The floor of a drawn copper can closes a vacuum vessel. It is 1.21 thick, flat to 65.8 across, and soft after brazing. Design the piece under it that stiffens it against 1 bar and carries what hangs there. Zero is the floor's underside.

- The floor has a central hole of 27.1, and one of 6.4 at 20.5 from the axis for a pump tube of 6.35, bore 4.75.
- A bellows, 34 inside and 46 outside, ends at 4.5 below zero. Gas must get past it to the pump tube.
- A tube with a 30 bore hangs inside the bellows, from 6.5 down.
- A bronze guide is fitted later from above: body 19, flange 23.2 seated at 6.8 below zero, free to shift 0.4 each way. A ring threaded M25 × 1 clamps it.

All but the guide and its ring is brazed at 800 °C. We make 2,000 a year.

Alone, the soft floor would see about 93 MPa as a plate resting on its edge, nearly twice its yield. A 3 mm disc brazed under it makes 4.2 in all and cuts that about twelvefold. The disc is 63 across, inside the flat. It is copper, so it expands with the can, and is turned from bar.

Steps centre each neighbour with 0.1 of play: 27 up into the floor, 33.9 for the bellows, 29.9 for the hanging tube. A boss of 36 holds the bellows 1.5 off the disc, so gas can pass to the 4.5 pump hole beside it. The tube's socket is 6.4 wide and 2.5 deep, and the floor above adds 1.2.

From above, the M25 × 1 bore ends in a flat seat, with a 2 mm relief so that the clamp ring's thread runs clear. The hole through the seat is 19.8, so the guide can shift 0.4 each way. Seat and thread are cut in one chucking.

The part in CadQuery (millimetres):

```python
"""Top plate. Stiffens the soft floor; carries the bellows and the tube inside it below, the guide's seat and the pump tube above."""

import cadquery as cq

CAN_T = 1.21  # 18 gauge
BRAZE_PLAY = 0.1  # on the diameter of a brazed spigot
BACKING_D = 63  # of the disc that stiffens the soft floor
TUBE_AT = 20.5
TUBE_SEAT_D, TUBE_SOCKET, PUMP_HOLE = 6.4, 2.5, 4.5
PLATE_T = 3
BELLOWS_BORE = 34
SKIRT_BORE = 30
TOP_SPIGOT_D, BOSS_D, BOSS_H, CUFF_H, SKIRT_SEAT_H = 27, 36, 1.5, 2, 3
BOSS_DEPTH = PLATE_T + BOSS_H
TOP_PLATE_DEPTH = BOSS_DEPTH + CUFF_H + SKIRT_SEAT_H
GUIDE_D = 19
SEAT_DEPTH = 8
CLAMP_D = 25
SHIFT = 0.4  # the guide can be shifted that far each way
RELIEF_W = 2
CHAMFER = 0.3
SEAT_HOLE = GUIDE_D + 2 * SHIFT

top = cq.Workplane("XY")

part = (
    top.circle(BACKING_D / 2).extrude(-PLATE_T)
    .faces("<Z").edges().chamfer(CHAMFER)
    .union(cq.Workplane("XY").circle(TOP_SPIGOT_D / 2).extrude(CAN_T))
    .union(cq.Workplane("XY").circle(BOSS_D / 2).extrude(-BOSS_DEPTH))
    .union(cq.Workplane("XY").circle((BELLOWS_BORE - BRAZE_PLAY) / 2).extrude(-(BOSS_DEPTH + CUFF_H)))
    .union(cq.Workplane("XY").circle((SKIRT_BORE - BRAZE_PLAY) / 2).extrude(-TOP_PLATE_DEPTH))
)

part = (
    part.copyWorkplane(cq.Workplane("XY", origin=(0, 0, CAN_T)))
    .pushPoints([(0, 0)])
    .cboreHole(SEAT_HOLE, CLAMP_D, SEAT_DEPTH)
)
part = part.cut(
    cq.Workplane("XY", origin=(0, 0, CAN_T - SEAT_DEPTH))
    .circle(CLAMP_D / 2 + CHAMFER)
    .extrude(RELIEF_W)
)
part = (
    part.copyWorkplane(cq.Workplane("XY"))
    .pushPoints([(TUBE_AT, 0)])
    .cboreHole(PUMP_HOLE, TUBE_SEAT_D, TUBE_SOCKET)
)

result = part
```
